A turntable's yoke turns on the pan axis and holds a tilting cradle: 170 kg with payload, and 320 N m of drive reaction on the left. In mm from pan axis and underside: below are a 100 pilot, eight M8 on a 120 circle and an 8 dowel. The tilt axis is at z 312. Bearing sleeves enter from outside at x ±322, diameters 146 then 100, each with six M5 on a 157 circle and a 4 dowel. The cradle reaches x ±193, its striker x 213; its lower corners swing at radius 228 to ±42.5°. In front sit 58 x 118 connector panels at x ±258, z 168, and a locking-pin bracket, four M4 at 44 x 40, at y -124, z 32, with an M8 x 1 switch through the wall at z 53. Two M8 buffers sit on the right inner face, 82 from the tilt axis, 59° forward and 39° back from its top; an M8 breather sits midway between them, 58 from the axis. Each head's top has three plugged M6 sight holes, 43 apart. Leads run inside from a hub under a 170 cover. The turntable runs behind a fence whose gate stops it. Rain; 40 a year.

The leads need a hidden way and the arms need stiffness, and a hollow section serves both. A cored sand casting in A356 gives it at this volume without a metal mould. Without draft on the outside faces that run front to back, the pattern would tear the sand. They lean 1° each way from a parting at mid-depth, which adds up to 1.5 mm a face, and 2 mm at the hub. The knees, the arms' outer faces and the heads' undersides stay as cast. The underside, the heads' outer faces and the locking-pin bracket's pad carry other parts, and the sight holes' plugs sit flush in the heads' tops, so all these have 3 mm of stock as well, milled off flat to the drawn size.

The beam is 82 mm high and 172 mm deep. At ±42.5° the cradle's corners pass its flat top by about 3 mm and its rising shoulders by under 2 mm. A sand-cast face can stray by 2 mm or so, and the cradle could strike it: the top, the shoulders and the arms' inner faces are therefore cast with 3 mm of stock and milled to the drawn size. The cradle is cast too, so its designer is asked for the same 3 mm on its lower corners, milled off likewise. The model shows the yoke after milling; the pattern adds the stock, and the draft that is milled off with it. Gaps this small also shear fingers, so nobody may be inside the fence while the cradle moves. Strength isn't the limit: half the load at 244 mm gives 203 N m, about 2 MPa in the beam's closed section with 8 mm walls.

The arms' inner walls are 12 mm, since the buffers and sleeve noses bear there. The inner faces stand at 215 mm, 2 mm clear of the striker. The hub's floor is 17 mm, milled to 15 mm under the M8 heads.

Each head is bored 146 mm through its 28 mm outer wall, then 100 mm through the inner wall, so a sleeve is held at two places far apart. Both heads are bored in line after casting.

The model, in FreeCAD:

```python
"""Yoke."""

import math
import FreeCAD as App
import Part
from FreeCAD import Vector

FLIP = App.Rotation(Vector(1, 0, 0), 180)
LEFT, RIGHT = SIDES = (-1, 1)
PITCH = {2: 0.4, 3: 0.5, 4: 0.7, 5: 0.8, 6: 1, 8: 1.25, 10: 1.5}  # ISO 261 coarse
TAP_DRILL = {2: 1.6, 3: 2.5, 4: 3.3, 5: 4.2, 6: 5, 8: 6.8, 10: 8.5}
CLEARANCE = {2: 2.4, 3: 3.4, 4: 4.5, 5: 5.5, 6: 6.6, 8: 9}  # ISO 273 medium
DRILL_POINT, REAM_STOCK = 140, 0.2
LEAD_IN, SEAL_LEAD = 0.5, 1  # the second where an O-ring goes in
DRAFT = 1


class Holes:
    """A pattern of holes. Each place lies in a mouth, with its z pointing out of the metal."""

    def __init__(self, kind, size, depth, places, through=False):
        self.kind = kind  # drill, tap or ream
        self.size = size  # the screw's size; for drill and ream, the diameter
        self.depth = depth
        self.places = places
        self.through = through


def spaced(count, start=0):
    return [start + k * 360 / count for k in range(count)]


def around(radius, angles, z, under=False):
    """Places on a bolt circle."""
    place = App.Placement(Vector(radius, 0, z), FLIP if under else App.Rotation())
    return [App.Placement(Vector(0, 0, 0), App.Rotation(Vector(0, 0, 1), a)) * place for a in angles]


def at(points, z):
    return [App.Placement(Vector(x, y, z), App.Rotation()) for x, y in points]


def corners(x, y):
    return [(-x, -y), (x, -y), (x, y), (-x, y)]


def lean(height, angle=DRAFT):
    return height * math.tan(math.radians(angle))


def side_face(side, x, z=0):
    """A face across the elevation axis: its z points outward, its x upward."""
    up, out = Vector(0, 0, 1), Vector(side, 0, 0)
    return App.Placement(Vector(side * x, 0, z), App.Rotation(up, out.cross(up), out, "ZXY"))


def front_face(x, y, z):
    return App.Placement(Vector(x, y, z), App.Rotation(Vector(1, 0, 0), 90))


def on(frame, places):
    return [frame * p for p in places]


PLATE_T = 25
ISOLATOR_H = 40
PANEL_T, PANEL_R, PANEL_PLAY = 3, 3.5, 0.5
PANEL_GASKET_SET = 0.8
ARM_PANEL = (58, 118)
ARM_PANEL_SCREWS = corners(24.5, 52) + [(-24.5, 0), (24.5, 0)]
ARM_WINDOW = (40, 98)
WINDOW_R = 6
BASE_Z = PLATE_T + ISOLATOR_H
BASE_H = 180
TOP_T = 12


def shifted(points, origin):
    return [(x + origin[0], y + origin[1]) for x, y in points]


DECK_Z = BASE_Z + BASE_H + TOP_T
YOKE_FOOT = 39
YOKE_PILOT_D = 100
YOKE_BOLT_R = 60
YOKE_DOWEL_ANGLE = 0
YOKE_BOLT_ANGLES = spaced(8, 22.5)
STOW_Z = 290
BRACKET_Z = 38
BRACKET_SCREWS = corners(22, 20)
SWITCH_D = 8
STOW_SWITCH_Z = 59
YOKE_Z = DECK_Z + YOKE_FOOT
AXIS_H = 312
ARM_IN, ARM_OUT, HEAD_OUT, ARM_HALF = 215, 302, 322, 86
HEAD_HALF, HEAD_FLAT_Y, HEAD_FLAT_Z = 90, 52, 54
BEAM_H, KNEE_X, KNEE_Z, CROTCH_X, CROTCH_Z, CROTCH_R = 82, 217, 80, 170, 123, 12
HUB_R, HUB_FLAT, HUB_BLEND = 126, 120, 20
PAD_W, PAD_H, PAD_T, PAD_SLOPE = 74, 76, 4, 40
YOKE_WALL, ARM_IN_WALL, HUB_FLOOR, HUB_ROOF, HUB_WALL, YOKE_FILLET = 8, 12, 17, 14, 10, 5
HUB_THICK_X, RIB_X, RIB_Z, RIB_T, RIB_H = (120, 150), 176, 100, 7, 14
YOKE_BOLT_SEAT, YOKE_BOLT_SEAT_D = 15, 140
HUB_COVER_D, HUB_COVER_T = 170, 4
HUB_OPENING = 146
HUB_SCREW_R = 79
ARM_PANEL_X, ARM_PANEL_Z, ARM_PANEL_SINK = 258, 168, 1.5 + PANEL_GASKET_SET
ARM_PANEL_SEATS = [front_face(s * ARM_PANEL_X, ARM_PANEL_SINK - ARM_HALF, ARM_PANEL_Z) for s in SIDES]
BRACKET_SEAT = front_face(0, -HUB_FLAT - PAD_T, STOW_Z + BRACKET_Z - YOKE_Z)
SIGHT_X, SIGHT_PITCH = 260, 43
BUFFER_R = 82
BUFFER_ANGLES = (59, -39)
BREATHER_R = 58
HEAD_FACES = [side_face(s, HEAD_OUT, AXIS_H) for s in SIDES]
STOP_FACE = side_face(RIGHT, ARM_IN, AXIS_H)
SLEEVE_D = 146
SLEEVE_NOSE_D = 100
SLEEVE_BOLT_R = 78.5


def on_heads(places):
    return [f * p for f in HEAD_FACES for p in places]


YOKE_BOLT_HOLES = Holes("drill", CLEARANCE[8], HUB_FLOOR, around(YOKE_BOLT_R, YOKE_BOLT_ANGLES, 0, True), True)
YOKE_DOWEL_HOLE = Holes("ream", 8, HUB_FLOOR, around(YOKE_BOLT_R, [YOKE_DOWEL_ANGLE], 0, True), True)
YOKE_COVER_TAPS = Holes("tap", 3, 5.5, around(HUB_SCREW_R, spaced(2), BEAM_H - HUB_COVER_T))
YOKE_SLEEVE_TAPS = Holes("tap", 5, 14, on_heads(around(SLEEVE_BOLT_R, spaced(6, 30), 0)))
YOKE_SLEEVE_DOWELS = Holes("ream", 4, 7, on_heads(around(SLEEVE_BOLT_R, [75], 0)))
YOKE_PANEL_TAPS = Holes("tap", 3, YOKE_WALL + 1, [f * p for f in ARM_PANEL_SEATS for p in at(ARM_PANEL_SCREWS, 0)], True)
YOKE_BRACKET_TAPS = Holes("tap", 4, 9.5, on(BRACKET_SEAT, at(BRACKET_SCREWS, 0)))
YOKE_SWITCH_TAP = Holes("tap", SWITCH_D, PAD_T + HUB_WALL, on(BRACKET_SEAT, at([(0, STOW_SWITCH_Z - BRACKET_Z)], 0)), True)
YOKE_SIGHT_TAPS = Holes("tap", 6, YOKE_WALL + 2, at([(s * SIGHT_X, k * SIGHT_PITCH) for s in SIDES for k in (-1, 0, 1)], AXIS_H + HEAD_HALF), True)
YOKE_BUFFER_TAPS = Holes("tap", 8, 15, on(STOP_FACE, around(BUFFER_R, BUFFER_ANGLES, 0, True)), True)
YOKE_BREATHER_TAP = Holes("tap", 8, ARM_IN_WALL, on(STOP_FACE, around(BREATHER_R, [sum(BUFFER_ANGLES) / 2], 0, True)), True)
YOKE_HOLES = (YOKE_BOLT_HOLES, YOKE_DOWEL_HOLE, YOKE_COVER_TAPS, YOKE_SLEEVE_TAPS, YOKE_SLEEVE_DOWELS, YOKE_PANEL_TAPS, YOKE_BRACKET_TAPS,
              YOKE_SWITCH_TAP, YOKE_SIGHT_TAPS, YOKE_BUFFER_TAPS, YOKE_BREATHER_TAP)


def drill_size(holes):
    if holes.kind == "tap":
        return TAP_DRILL[holes.size]
    return holes.size - REAM_STOCK if holes.kind == "ream" else holes.size


def drill_depth(holes):
    """The full diameter of a blind hole runs three pitches past its thread."""
    return holes.depth + {"tap": 3 * PITCH.get(holes.size, 1), "ream": 1}.get(holes.kind, 0)


def drill_tip(d):
    return lean(d / 2, 90 - DRILL_POINT / 2)


def hole_shape(holes):
    shape = Part.makeCylinder(holes.size / 2, holes.depth, Vector(0, 0, -holes.depth))
    if holes.through:
        return shape
    drill, deep = drill_size(holes) / 2, drill_depth(holes)
    tip = drill_tip(2 * drill)
    bore = Part.makeCylinder(drill, deep - holes.depth, Vector(0, 0, -deep))
    point = Part.makeCone(0, drill, tip, Vector(0, 0, -deep - tip))
    return shape.multiFuse([bore, point]).removeSplitter()


def drill(part, *patterns):
    """Sinks the hole patterns into the part."""
    tools = []
    for holes in patterns:
        shape = hole_shape(holes)
        tools += [shape.transformed(p.toMatrix()) for p in holes.places]
    return part.cut(tools)


def octagon(half_x, half_y, flat_x, flat_y):
    return [(half_x, -flat_y), (half_x, flat_y), (flat_x, half_y), (-flat_x, half_y), (-half_x, flat_y), (-half_x, -flat_y), (-flat_x, -half_y), (flat_x, -half_y)]


def mirrored(half):
    """A closed outline from its right half."""
    return half + [(-x, y) for x, y in reversed(half)]


def front_wire(points, y):
    """An outline seen from the front, at that y."""
    return Part.makePolygon([Vector(x, y, z) for x, z in points + points[:1]])


def front_prism(points, half_y):
    return Part.Face(front_wire(points, -half_y)).extrude(Vector(0, 2 * half_y, 0))


def side_prism(points, x, length):
    """An outline seen from the side, run along x."""
    wire = Part.makePolygon([Vector(x, y, z) for y, z in points + points[:1]])
    return Part.Face(wire).extrude(Vector(length, 0, 0))


def flatted_disc(radius, flat, z, height):
    """A round disc with flats at the front and back."""
    x = math.sqrt(radius ** 2 - flat ** 2)
    a, b, c, d = Vector(x, -flat, z), Vector(x, flat, z), Vector(-x, flat, z), Vector(-x, -flat, z)
    edges = [Part.Arc(a, Vector(radius, 0, z), b), Part.LineSegment(b, c),
             Part.Arc(c, Vector(-radius, 0, z), d), Part.LineSegment(d, a)]
    return Part.Face(Part.Wire([e.toShape() for e in edges])).extrude(Vector(0, 0, height))


def rounded_plate(width, height, radius, thickness, z=0):
    plate = Part.makeBox(width, height, thickness, Vector(-width / 2, -height / 2, z))
    return plate.makeFillet(radius, [e for e in plate.Edges if e.BoundBox.ZLength > 1])


HEAD_OUTLINE = shifted(octagon(ARM_HALF, HEAD_HALF, HEAD_FLAT_Y, HEAD_FLAT_Z), (0, AXIS_H))
HEAD_OUTLINE = HEAD_OUTLINE[:-1] + [(0, AXIS_H - HEAD_HALF - lean(HEAD_FLAT_Y))] + HEAD_OUTLINE[-1:]  # draft under the heads; their tops are milled flat


def yoke_front(top):
    """The yoke's milled faces from the front, up to that height. The pattern has 3 mm of stock on them."""
    front = front_prism(mirrored([(HEAD_OUT, 0), (HEAD_OUT, top), (ARM_IN, top), (ARM_IN, CROTCH_Z), (CROTCH_X, BEAM_H)]), 2 * HUB_R)
    return front.makeFillet(CROTCH_R, [e for e in front.Edges if e.BoundBox.YLength > 1 and BEAM_H - 1 < e.CenterOfMass.z < CROTCH_Z + 1])


def yoke_sides():
    """The knees and the arms' outer faces from the front. They stay as cast, and run on past the milled underside."""
    knee = math.atan2(KNEE_Z, ARM_OUT - KNEE_X)
    sections = []
    for y in (-2 * HUB_R, 0, 2 * HUB_R):
        grow = lean(ARM_HALF - abs(y))  # the draft makes it widest at the parting, y = 0
        half = [(2 * KNEE_X - ARM_OUT + grow / math.sin(knee), -KNEE_Z),
                (ARM_OUT + grow, KNEE_Z - grow * math.tan(math.pi / 4 - knee / 2)),
                (ARM_OUT + grow, 2 * AXIS_H)]
        sections.append(front_wire(mirrored(half), y))
    return Part.makeLoft(sections, True, True)


def yoke_plan():
    """The beam and the round hub from above."""
    beam = Part.makeBox(3 * HEAD_OUT, 2 * ARM_HALF, AXIS_H, Vector(-1.5 * HEAD_OUT, -ARM_HALF, 0))
    plan = flatted_disc(HUB_R, HUB_FLAT, 0, AXIS_H).fuse(beam).removeSplitter()
    return plan.makeFillet(HUB_BLEND, [e for e in plan.Edges if e.BoundBox.ZLength > 1
                                       and abs(abs(e.CenterOfMass.y) - ARM_HALF) < 0.01 and abs(e.CenterOfMass.x) < HUB_R])


def yoke_room():
    """The cored room through beam, hub and arms; ribs stand into it beside the knees."""
    knee = math.atan2(KNEE_Z, ARM_OUT - KNEE_X)
    crotch = math.atan2(CROTCH_Z - BEAM_H, ARM_IN - CROTCH_X)
    inner, outer, roof, top = ARM_IN + ARM_IN_WALL, ARM_OUT - YOKE_WALL, BEAM_H - YOKE_WALL, AXIS_H + HEAD_HALF - YOKE_WALL
    roof_x = CROTCH_X + ARM_IN_WALL * math.tan(crotch / 2) + YOKE_WALL / 2
    floor_rib = [(RIB_X - RIB_T / 2, YOKE_WALL), (RIB_X - RIB_T / 2, YOKE_WALL + RIB_H),
                 (RIB_X + RIB_T / 2, YOKE_WALL + RIB_H), (RIB_X + RIB_T / 2, YOKE_WALL)]
    arm_rib = [(outer, RIB_Z - RIB_T / 2), (outer - RIB_H, RIB_Z - RIB_T / 2),
               (outer - RIB_H, RIB_Z + RIB_T / 2), (outer, RIB_Z + RIB_T / 2)]
    half = [(HUB_THICK_X[0], HUB_FLOOR), (HUB_THICK_X[1], YOKE_WALL), *floor_rib, (KNEE_X - YOKE_WALL * math.tan(knee / 2), YOKE_WALL),
            (outer, KNEE_Z + YOKE_WALL * math.tan(knee / 2)), *arm_rib, (outer, top), (inner, top), (inner, roof + (inner - roof_x) * math.tan(crotch)),
            (roof_x, roof), (HUB_THICK_X[1], roof), (HUB_THICK_X[0], BEAM_H - HUB_ROOF)]
    room = front_prism(mirrored(half), ARM_HALF - YOKE_WALL)
    room = room.makeFillet(RIB_T / 2 - LEAD_IN, [e for e in room.Edges if e.BoundBox.YLength > 1])
    room = room.makeFillet(RIB_T / 2 - 2 * LEAD_IN, [e for e in room.Edges if e.BoundBox.YLength < 1])

    # the slopes under the heads' upper corners, run on past the room at both ends
    corner = YOKE_WALL * math.tan(math.radians(22.5))
    low_y, low_z = ARM_HALF - YOKE_WALL, AXIS_H + HEAD_FLAT_Z - corner
    high_y, high_z = HEAD_FLAT_Y - corner, top
    side = [(2 * low_y - high_y, 0), (2 * low_y - high_y, 2 * low_z - high_z), (2 * high_y - low_y, 2 * high_z - low_z)]
    room = room.common(side_prism(mirrored(side), -HEAD_OUT, 2 * HEAD_OUT))

    hub = flatted_disc(HUB_R - HUB_WALL, HUB_FLAT - HUB_WALL, HUB_FLOOR, BEAM_H - HUB_ROOF - HUB_FLOOR)
    hub = hub.makeFillet(YOKE_FILLET, hub.Edges)
    return room.fuse(hub).removeSplitter()


def yoke_pad():
    """The pad for the stow pin; it runs out at the underside."""
    slope = lean(PAD_T, PAD_SLOPE)
    return Part.makeLoft([front_wire(corners(PAD_W / 2, PAD_H), -HUB_FLAT),
                          front_wire(corners(PAD_W / 2 - slope, PAD_H - slope), -HUB_FLAT - PAD_T)], True, True)


plan, room, pad = yoke_plan(), yoke_room(), yoke_pad()
yoke = plan.fuse(pad).removeSplitter()
yoke = yoke.common(yoke_sides())
yoke = yoke.common(yoke_front(AXIS_H))
heads = [side_prism(HEAD_OUTLINE, x, HEAD_OUT - ARM_IN) for x in (ARM_IN, -HEAD_OUT)]
yoke = yoke.multiFuse(heads).removeSplitter()
yoke = yoke.cut(room)

for face in HEAD_FACES:  # seats of the bearing sleeves
    for d, depth in ((SLEEVE_D, HEAD_OUT - ARM_PANEL_X), (SLEEVE_NOSE_D, HEAD_OUT - ARM_IN)):
        yoke = yoke.cut(Part.makeCylinder(d / 2, depth, Vector(0, 0, -depth)).transformed(face.toMatrix()))
yoke = yoke.cut(Part.makeCylinder(YOKE_PILOT_D / 2, HUB_FLOOR))
for r, depth in ((HUB_COVER_D / 2 + PANEL_PLAY / 2, HUB_COVER_T),
                 (HUB_OPENING / 2, HUB_ROOF),
                 (YOKE_BOLT_SEAT_D / 2, BEAM_H - YOKE_BOLT_SEAT)):
    yoke = yoke.cut(Part.makeCylinder(r, depth, Vector(0, 0, BEAM_H - depth)))
yoke = yoke.removeSplitter()

# distance from the middle, height and diameter of each mouth
mouths = [(HEAD_OUT, AXIS_H, SLEEVE_D), (ARM_IN + ARM_IN_WALL, AXIS_H, SLEEVE_NOSE_D),
          (0, 0, YOKE_PILOT_D), (0, BEAM_H - HUB_COVER_T, HUB_OPENING)]
yoke = yoke.makeChamfer(SEAL_LEAD, [e for e in yoke.Edges if any(
    abs(e.Length - math.pi * d) < 0.01 and abs(abs(e.CenterOfMass.x) - x) < 0.01 and abs(e.CenterOfMass.z - z) < 0.01
    for x, z, d in mouths)])

panel = rounded_plate(ARM_PANEL[0] + 2 * PANEL_PLAY, ARM_PANEL[1] + 2 * PANEL_PLAY, PANEL_R + PANEL_PLAY, PANEL_T)
window = rounded_plate(*ARM_WINDOW, WINDOW_R, YOKE_WALL, -YOKE_WALL)
for seat in ARM_PANEL_SEATS:
    yoke = yoke.cut(panel.transformed(seat.toMatrix()))
    yoke = yoke.cut(window.transformed(seat.toMatrix()))
yoke = drill(yoke, *YOKE_HOLES)

result = yoke.removeSplitter()
Part.show(result)
```
